A vacuum pump's inlet pipe, 30 mm in diameter, rises through a 32 mm hole in the oil tank's roof and is held by the pump inside, not by the roof. The part described here presses a 1 mm rubber gasket, 58 mm in outside diameter, onto the roof and round the pipe, so that oil mist stays in. Two M3 threads in the roof lie 20 mm to either side of the pipe's axis, across the pump. The nearest other fitting begins 33.6 mm from that axis. The part is in plain view, gets wiped with oily cloths, and is needed 3,000 times a year.

Only mist at atmospheric pressure has to be held, so even pressing matters more than strength. A flat disc of mild steel, 3 mm thick, stays stiff between two screws. It is laser cut, because one outline with three holes does not justify a press tool at this volume.

The disc is 60 mm across, so it covers the gasket by 1 mm all round and leaves 3.6 mm to the next fitting. Its 31 mm hole clears the pipe by 0.5 mm, and the plate does not push the pipe sideways when the tank sits slightly off. The gasket does the sealing on the pipe.

Two 3.4 mm holes at 20 mm radius leave 2.8 mm of metal to the centre hole. After tumbling, which takes off the burrs, the plate is chromed against rust and for looks.

CAD program (FreeCAD, mm):

```python
"""Inlet plate."""

from math import cos, radians, sin

import FreeCAD as App
import Part
from FreeCAD import Vector

CLEAR = {3: 3.4}


def polar(r, *angles):
    return [(r * cos(radians(a)), r * sin(radians(a))) for a in angles]


PLATE_T = 3
INLET_D = 30
INLET_PLATE_D = 60
INLET_SCREWS = polar(20, 90, 270)


def disc(d, thickness, hole, screws):
    plate = Part.makeCylinder(d / 2, thickness)
    holes = [Part.makeCylinder(hole / 2, thickness)]
    for x, y in screws:
        holes.append(Part.makeCylinder(CLEAR[3] / 2, thickness, Vector(x, y, 0)))
    return plate.cut(holes)


result = disc(INLET_PLATE_D, PLATE_T, INLET_D + 1, INLET_SCREWS)
Part.show(result)
```
